This gear sits on a 400 W servo motor and starts the drive that rolls a robot's forearm. Measure from the motor's flange. The shaft is 14 mm across, with a shoulder at 5 mm, its tip at 23 mm, a 5 mm key and an M5 thread in the end.

The mating gear has 68 teeth of module 1.25, unshifted, and is 10 mm wide, lying from 14 to 24 mm. The shafts are 60 mm apart. The motor goes in with your part already on it, through a 50 mm bore. Beyond 26 mm the housing leaves only a 22 mm pocket for an end screw and washer.

Peak motor torque is 3.8 N m, at up to 5200 rpm and with constant reversing, in grease. Play at the teeth shows at the weld, so keep it small. 400 pieces a year.

The centre distance settles the tooth count: 2 × 60 / 1.25 − 68 = 28. The tip diameter is then 37.5 mm, which passes the 50 mm bore.

Peak tooth force is 3.8 / 0.0175 = 217 N. Over 10 mm of face that bends the teeth at about 50 MPa, so wear under constant reversing matters more than strength. I use 16MnCr5, turned, broached, hobbed and case-hardened, with the bore ground afterwards so that the teeth run true. The teeth are thinned by 0.06 mm for backlash.

The toothed part runs from 13.5 to 24 mm and covers the whole mating face. A 26 mm hub reaches back to the shaft's shoulder. It is smaller than the tooth roots, at about 32 mm, so the hob runs out freely over it, and it still leaves 3.7 mm of steel above the keyway.

The gear ends 1 mm beyond the shaft's tip. An end washer therefore clamps the gear against the shoulder and doesn't bottom on the shaft.

The model, in CadQuery:

```python
"""Axis 4 pinion. z = 0 is the motor's flange and the shaft points down, so 24 mm from the flange is z = -24."""

import math
import cadquery as cq

LEAD_IN = 0.5  # chamfer at seats, spigots and shaft ends
MOTOR_4 = dict(shaft=14, shoulder=5)  # 400 W
PINION_4 = dict(module=1.25, teeth=28, shift=0, backlash=0.06)


def sin(degrees):
    return math.sin(math.radians(degrees))


def cos(degrees):
    return math.cos(math.radians(degrees))


def tan(degrees):
    return math.tan(math.radians(degrees))


KEYS = {22: (6, 13.8), 14: (5, 9.3), 8: (2, 5)}  # DIN 6885: shaft, and the width and top of the hub's keyway


def tip_d(gear):
    return gear["module"] * (gear["teeth"] + 2 + 2 * gear["shift"])


def half_tooth(gear, radius):
    """Half the angle that an involute tooth takes up at a radius."""
    pitch, involute = gear["module"] * gear["teeth"] / 2, lambda a: math.tan(a) - a
    thick = gear["module"] * (math.pi / 2 + 2 * gear["shift"] * tan(20)) - gear["backlash"]
    return math.degrees(thick / (2 * pitch) + involute(math.radians(20)) - involute(math.acos(min(1, pitch * cos(20) / radius))))


def cut_teeth(body, gear, start, end):
    """Cuts the gaps of a spur gear, with a tooth on +x."""
    top = tip_d(gear) / 2 + 0.05
    root = tip_d(gear) / 2 - 2.25 * gear["module"]
    low, step = max(root + 0.1, gear["module"] * gear["teeth"] / 2 * cos(20)), 180 / gear["teeth"]
    flank = [(r, step - half_tooth(gear, r)) for r in (root, low, (low + top) / 2, top)]
    one, other = [[(r * cos(a), side * r * sin(a)) for r, a in flank] for side in (1, -1)]
    gap = (
        cq.Workplane("XY", origin=(0, 0, start))
        .moveTo(*one[0])
        .lineTo(*one[1])
        .threePointArc(one[2], one[3])
        .lineTo(top + gear["module"], 0)
        .lineTo(*other[3])
        .threePointArc(other[2], other[1])
        .lineTo(*other[0])
        .close()
        .extrude(end - start)
    )
    for k in range(gear["teeth"]):
        body = body.cut(gap.rotate((0, 0, 0), (0, 0, 1), step * (2 * k + 1)))
    return body


PINION_4_TEETH = (-24, -13.5)
gear = PINION_4
teeth = PINION_4_TEETH
motor = MOTOR_4

# toothed rim, hub and bore
pinion = (
    cq.Workplane("XY", origin=(0, 0, teeth[0]))
    .circle(tip_d(gear) / 2)
    .extrude(teeth[1] - teeth[0])
    .edges("%CIRCLE")
    .chamfer(LEAD_IN)
    .faces(">Z")
    .workplane()
    .circle(26 / 2)
    .extrude(-motor["shoulder"] - teeth[1])
    .faces(">Z")
    .edges()
    .chamfer(LEAD_IN)
    .faces(">Z")
    .workplane()
    .hole(motor["shaft"])
    .edges(cq.selectors.RadiusNthSelector(0))
    .chamfer(LEAD_IN)
)

# keyway
width, top = KEYS[motor["shaft"]]
pinion = pinion.cut(
    cq.Workplane("XY", origin=(0, 0, teeth[0])).box(top, width, -teeth[0], centered=(False, True, False))
)

pinion = cut_teeth(pinion, gear, teeth[0] - 1, teeth[1] + 1)

result = pinion
```
